Please design the plate that closes the socket end of a slide. Measure y from the centre line and z from the mounting face; the plate's outline is to be flush with the slide, 170 wide and 75 high.

Against its inner face lie two things. The base has M6 threads, 16 deep, at y/z −57/10, −14.5/17, 36/7 and 57/10. Above it, the bellows' end has a 3 mm steel frame behind 0.3 mm of cloth, with M3 threads at ±75.5/44 and ±28/66.

A panel socket with an M16 × 1.5 thread, 10 long, goes in at −35.75/38. Square M6 nuts, 10 mm wide, must slide through into the base's T-slots at y ±72, which are 7.5 high, with the plate in place. Nothing but the socket may stand out. Expect knocks in handling, chips and dust. 300 a year.

Knocks and sunk screw heads call for thickness, so this is 12 mm of 6061-T6, milled. Sheet metal couldn't hide an M6 head or hold the socket's thread.

The M6 counterbores are 6.5 deep and leave 5.5 mm under the head; a 20 mm screw then takes 14.5 mm of thread in the base. The M3 ones are 5 deep and leave 7 mm. A 10 mm screw passes the cloth and ends 2.7 mm into the 3 mm frame, so it never pokes into the folds.

The socket screws straight into a tapped hole through the plate, with no nut to reach from inside. Two notches in the lower edge, 12 wide and 10 high, let the square nuts through. Their corners have a radius of 3.5, which a 7 mm or smaller cutter leaves.

CAD program (build123d, mm):

```python
"""Far end plate."""

from build123d import *

WIDTH = 170
HEIGHT = 75
END_T = 12
CLEAR = {3: 3.4, 4: 4.5, 5: 5.5, 6: 6.6}
CBORE = {3: 6.5, 4: 8, 5: 9.5, 6: 11}
PAD_IN = 47.5
RIB_BACK = -24
SLOT_Y = 72
END_HOLES = [(-57, 10), (-14.5, 17), (36, 7), (57, 10)]
END_CBORE = 6.5
NUT_WAY, NUT_WAY_H, NUT_WAY_R = 12, 10, 3.5  # the T-slots' nuts slide in through the end plates
FRAME_SCREWS = [(-75.5, 44), (-28, 66), (28, 66), (75.5, 44)]
END_FRAME_CBORE = 5
CHANNEL_Y = (RIB_BACK - PAD_IN) / 2
SOCKET_Z = 38
SOCKET_THREAD = 16


def on_face(points, x, way):
    """Places (y, z) on a face across the slide at x that looks along way."""
    return [Plane((x, y, z), z_dir=(way, 0, 0)).location for y, z in points]


way = 1
socket = True

with BuildPart() as plate:
    with BuildSketch(Plane.YZ):
        Rectangle(WIDTH, HEIGHT, align=(Align.CENTER, Align.MIN))
        with Locations((-SLOT_Y, 0), (SLOT_Y, 0)):
            RectangleRounded(NUT_WAY, 2 * NUT_WAY_H, NUT_WAY_R, mode=Mode.SUBTRACT)
    extrude(amount=way * END_T)
    with Locations(*on_face(END_HOLES, way * END_T, way)):
        CounterBoreHole(CLEAR[6] / 2, CBORE[6] / 2, END_CBORE)
    with Locations(*on_face(FRAME_SCREWS, way * END_T, way)):
        CounterBoreHole(CLEAR[3] / 2, CBORE[3] / 2, END_FRAME_CBORE)
    if socket:
        with Locations(*on_face([(CHANNEL_Y, SOCKET_Z)], way * END_T, way)):
            Hole(SOCKET_THREAD / 2)

result = plate.part
```
